This is the long port-side member at the top edge of our survey boat's solar roof, where the flat row of panels meets the sloping row. One per boat, four boats a year.

Measure from its aft end. Cross frames of 40 mm square aluminium tube meet it at 20, 2,026 and 4,032 mm, flush with it at top, bottom and ends. It carries half of each panel row: with 1 kPa of wind that is 1 N per mm of length, up or down.

A positioning aerial's pole stands on a 180 mm long seat centred at 1,696 mm; the seat has a drain hole in its middle. The aerial's lead, with a plug 20 mm across, must pass down through the member aft of that seat, in a bought nylon bush. Outdoors, salt air.

Spans of 2,006 mm over three supports give a worst moment of 1 × 2,006² / 8 = 503 N m, at the middle frame. The neighbours fix the outside at 40 mm square, so the wall thickness has to settle the strength. With 5 mm the stress is about 75 MPa; with 3 mm it would be about 104 MPa, roughly the yield of 6061-T6 next to a weld. So it is a 40 × 40 × 5 tube, sawn to 4,052 mm, drilled, welded into the frame and painted with it.

Two holes go right through. The 24 mm one takes a bush with a 21 mm bore, enough for the plug. It sits at 1,536 mm, 490 mm from the middle frame, close to where the bending moment passes through zero under an even load, so the metal lost there costs little. The 5 mm one at 1,696 mm lets water from the pole's seat run out below.

The model, in CadQuery:

```python
"""Port ridge rail."""

import cadquery as cq

MID = 2250
TUBE = (40, 40, 3, 4)  # box section: width, height, wall, corner
T = TUBE[0]
RIDGE_TUBE = (T, T, 5, 6)  # each ridge rail carries two rows of panels
PANEL, PANEL_GAP = (1956, 992, 40), (5, 4)  # standard 72-cell module
ARCH_PITCH = PANEL[0] + 2 * PANEL_GAP[0] + T
ROOF_LENGTH = 2 * ARCH_PITCH + T
VENT = 5
POLE_PORT_X, RAIL_PORT_D = 1760, 24  # the cables of mast and pole go down through the ridge rails, plugs and all
POLE_X = 1920


def box_section(length, width, height, wall, corner):
    outer = (
        cq.Workplane("YZ")
        .rect(width, height)
        .extrude(length)
        .edges("|X")
        .fillet(corner)
    )
    inner = (
        cq.Workplane("YZ")
        .rect(width - 2 * wall, height - 2 * wall)
        .extrude(length)
        .edges("|X")
        .fillet(corner - wall)
    )
    return outer.cut(inner)


PORT_RAIL_HOLES = [
    (POLE_X - MID + ROOF_LENGTH / 2, VENT),
    (POLE_PORT_X - MID + ROOF_LENGTH / 2, RAIL_PORT_D),
]  # drain and cable way of pole

length = ROOF_LENGTH
section = RIDGE_TUBE
through = PORT_RAIL_HOLES

tube = box_section(length, *section)
for x, diameter in through:
    tube = tube.cut(
        cq.Workplane("XY").center(x, 0).circle(diameter / 2).extrude(section[1], both=True)
    )

result = tube
```
